Design the lid for an electronics box inside a mobile robot, at 20 a year. The box measures 180 × 260 mm outside, with 8 mm corner radii and 3 mm walls. Its walls and floor have no vents. Its four corner pillars have pilot holes for 2.9 × 9.5 mm tapping screws at (±83, ±123) from the centre. Below the lid lie a motor driver centred at (0, −82), which warms up as it feeds two motors of up to 12 A, and a controller board centred at (0, 79), whose lamp a technician must see with the box shut. The next shelf is 44 mm above. The robot's body keeps splashes out, and the lid carries no load but a hand during service.

The lamp calls for a clear lid, and a dropped tool calls for a tough one, so it is polycarbonate sheet. At this volume the flat outline, slots and holes are routed with a 3 mm cutter, with no mould. A laser would brown and char the edges of polycarbonate this thick.

The lid repeats the box's outline of 180 × 260 mm with 8 mm corners, so no edge stands out to catch a lead. At 3 mm thick it leaves 6.5 mm of each 9.5 mm screw in its pillar. The four holes are 3.4 mm, which gives the 2.9 mm screws some play for the box's scatter.

Warm air leaves through a row of nine slots over the driver, and cooler air comes in mainly through a second row of nine over the controller board, as the box has no other vents. Each slot is 50 × 4 mm, and together they open about 35 cm². The slots are 12 mm apart, so strips of 8 mm remain between them and the lid stays stiff under a hand.

CAD program (FreeCAD, mm):

```python
"""Box cover."""

import FreeCAD as App
import Part
from FreeCAD import Vector

SIDES = (1, -1)
CLEAR = {3: 3.4, 4: 4.5, 5: 5.5, 6: 6.6, 8: 9, 10: 11}
BOX_W = 180
BOX_L = 260
BOX_T = 3
BOX_R = 8
COVER_SCREWS = [(x * (BOX_W / 2 - 7), y * (BOX_L / 2 - 7)) for x in SIDES for y in SIDES]
BOARD_AT = (0, 79)
DRIVER_AT = (0, -82)


def slot(x, y, length, width):
    """Slot along y, centred on (x, y), through the cover."""
    r = width / 2
    h = length / 2 - r
    a = Vector(x + r, y - h, 0)
    b = Vector(x + r, y + h, 0)
    c = Vector(x - r, y + h, 0)
    d = Vector(x - r, y - h, 0)
    wire = Part.Wire([
        Part.LineSegment(a, b).toShape(),
        Part.Arc(b, Vector(x, y + length / 2, 0), c).toShape(),
        Part.LineSegment(c, d).toShape(),
        Part.Arc(d, Vector(x, y - length / 2, 0), a).toShape(),
    ])
    return Part.Face(wire).extrude(Vector(0, 0, BOX_T))


cover = Part.makeBox(BOX_W, BOX_L, BOX_T, Vector(-BOX_W / 2, -BOX_L / 2, 0))
corners = [e for e in cover.Edges if abs(e.BoundBox.ZLength - BOX_T) < 0.01]
cover = cover.makeFillet(BOX_R, corners)

cuts = [Part.makeCylinder(CLEAR[3] / 2, BOX_T, Vector(x, y, 0)) for x, y in COVER_SCREWS]
for x, y in (DRIVER_AT, BOARD_AT):
    for i in range(9):  # vents
        cuts.append(slot(x + (i - 4) * 12, y, 50, 4))

result = cover.cut(Part.makeCompound(cuts))
Part.show(result)
```
